In a drone's camera gimbal, a small motor tilts the camera's cradle directly. Design the link between them. Datum: motor axis, z = 0 on the face of the motor's bell.

- Bell: 20 mm face with four M2 threads on a 13 mm circle. Its 4.03 mm shaft stands 2 mm proud and can centre the part. The M2 x 6 screws have 3.8 mm heads and should enter the bell by 3 mm.
- Cradle: a 2 mm wall with its near face at z = 9.5 mm. Its hole is 6.3 mm in diameter with flats 5.3 mm apart.
- The cradle is held by one M3 x 6 screw over a washer, 9 mm across and 0.8 mm thick, and must come off without disturbing the motor.
- Torque up to 0.05 N m, both ways, without slip.
- A sideways knock of 30 N at the camera's middle, z = 43.6 mm.
- 1,000 a year.

The motor must turn the cradle without slip, yet one screw has to release it. So the end of the hub is a 6 mm spigot with flats 5 mm apart that enters the cradle's hole with 0.3 mm of play. It is 1.7 mm long, shorter than the 2 mm wall, so that the washer clamps the wall and not the spigot. This clamping takes the torque, as the flats bear only after a turn of about 5.6° from the middle. Tightened to 0.5 N m, the M3 screw pulls with about 0.5 / (0.2 x 0.003) = 830 N. With a friction of 0.15 at a mean radius of 3.7 mm, the neck's shoulder alone then holds 0.46 N m, nine times the need. If the screw works loose, the flats still keep the cradle from swinging round.

At the other end a disc, 20 mm across and 3 mm thick, lies on the bell. Its thickness lets the M2 screws enter by 3 mm. A 4.1 mm recess centres it on the shaft.

Between them an 8.6 mm neck bridges the distance to the cradle. It can't be much thicker, since the screw heads begin 4.6 mm from the axis. The knock bends it with 30 x 40.6 = 1,218 N mm at the disc, about 20 MPa, which is little for 6061 aluminium.

The shape is round but for flats and holes, so it is turned, then milled and drilled. The M3 thread gets about 5 mm of screw.

The part in FreeCAD (millimetres):

```python
"""Tilt hub."""

import math
import FreeCAD as App
import Part
from FreeCAD import Vector

M2_CLEAR = 2.4


def polar(r, angle):
    return r * math.cos(math.radians(angle)), r * math.sin(math.radians(angle))


LEAD_IN = 0.3
BELL_PCD = 13
BELL_HOLES = [polar(BELL_PCD / 2, 45 + 90 * k) for k in range(4)]
PILOT_L = 2
PILOT_HOLE = 4.1
BRACKET_T = 3
HUB_D, HUB_T, HUB_NECK, HUB_L, HUB_SPIGOT = 20, BRACKET_T, 8.6, 9.5, (6, 5, 1.7)    # spigot: diameter, flats, length
HUB_THREAD_Z = 4.5


def outline(points):
    """A closed straight-sided face in the XZ plane."""
    corners = [Vector(x, 0, z) for x, z in points]
    return Part.Face(Part.makePolygon(corners + corners[:1]))


r, neck, c = HUB_D / 2, HUB_NECK / 2, LEAD_IN
d, flats, length = HUB_SPIGOT
hub = outline([(PILOT_HOLE / 2, c), (PILOT_HOLE / 2 + c, 0), (r, 0), (r, HUB_T), (neck, HUB_T), (neck, HUB_L), (d / 2, HUB_L), (d / 2, HUB_L + length - c), (d / 2 - c, HUB_L + length),
               (1.5, HUB_L + length), (1.5, HUB_THREAD_Z), (1.25, HUB_THREAD_Z), (1.25, PILOT_L + 0.5), (PILOT_HOLE / 2, PILOT_L + 0.5)]).revolve(Vector(0, 0, 0), Vector(0, 0, 1), 360)
for s in (1, -1):
    hub = hub.cut(Part.makeBox(d, 2, length, Vector(-d / 2, s * (flats / 2 + 1) - 1, HUB_L)))
for x, y in BELL_HOLES:
    hub = hub.cut(Part.makeCylinder(M2_CLEAR / 2, HUB_T + 2, Vector(x, y, -1)))

result = hub.removeSplitter()
Part.show(result)
```
